A folding two-piece link keeps each ring of a helicopter's swashplate from turning against the part that anchors it, mast or frame, while leaving it free to tilt and slide. This is the first piece of that link; 48 are needed a year.

Datum: the root pin's axis.

- Root: a fixed tongue, 6 mm wide and 7 mm high, which ends 3.5 mm beyond the pin. It turns on a 3 mm pin.
- Elbow: a second 3 mm pin, parallel, 22 mm away. A knuckle 6 mm wide and 6 mm high turns on it and folds back until it lies 35 degrees from this arm.
- Both pins are 12 mm long, turn freely in tongue and knuckle, and must not work out.
- Load: up to 90 N sideways, along the pins, at the far end of the link, 51 mm from the root pin at most.
- One of the two links on each aircraft spins at 1,450 rpm.

Sideways stiffness is what this arm is for, so it is forked at both ends and holds each pin on both sides. It is milled from a block of 7075, 29 x 12 x 7 mm, and each pin hole is reamed through both cheeks at once, to keep the pins parallel. The holes are 2.98 mm, so the pins press in and stay.

The slots are 6.1 mm wide, which leaves cheeks of 2.95 mm. The side load makes 90 N × 51 mm = 4.6 N m at the root. Over cheeks 9 mm apart that is about 510 N in each, or 43 MPa beside the pin hole.

The root slot reaches 7 mm past its pin, enough for the tongue's corners, which sweep 5 mm. The elbow's slot reaches 11.5 mm past its pin: folded to 35 degrees, the knuckle reaches 10.2 mm back inside the arm. A 3.5 mm web between the slots ties the cheeks together.

The part in CadQuery (millimetres):

```python
"""Follower arm."""

import cadquery as cq

FOLLOWER_ARM = 22
FOLLOWER_T = 7
KNUCKLE_W = 6
PIN_D = 3
PIN_L = 12
PIN_HOLE = PIN_D - 0.02
FORK_GAP, ROOT_FORK, KNUCKLE_FORK = KNUCKLE_W + 0.1, 7, 11.5  # the knuckle folds to 35 degrees from the arm


def pad(x0, x1, width, r):
    return (
        cq.Workplane("XY")
        .box(x1 - x0, width, FOLLOWER_T, centered=(False, True, True))
        .edges("|Z")
        .fillet(r)
        .translate((x0, 0, 0))
    )


arm = (
    pad(-3.5, FOLLOWER_ARM + 3.5, PIN_L, 1)
    .cut(pad(-10, ROOT_FORK, FORK_GAP, 1.6))
    .cut(pad(FOLLOWER_ARM - KNUCKLE_FORK, FOLLOWER_ARM + 10, FORK_GAP, 1.6))
    .copyWorkplane(cq.Workplane("XZ", origin=(0, -PIN_L / 2, 0)))
    .pushPoints([(0, 0), (FOLLOWER_ARM, 0)])
    .hole(PIN_HOLE)
)

result = arm
```
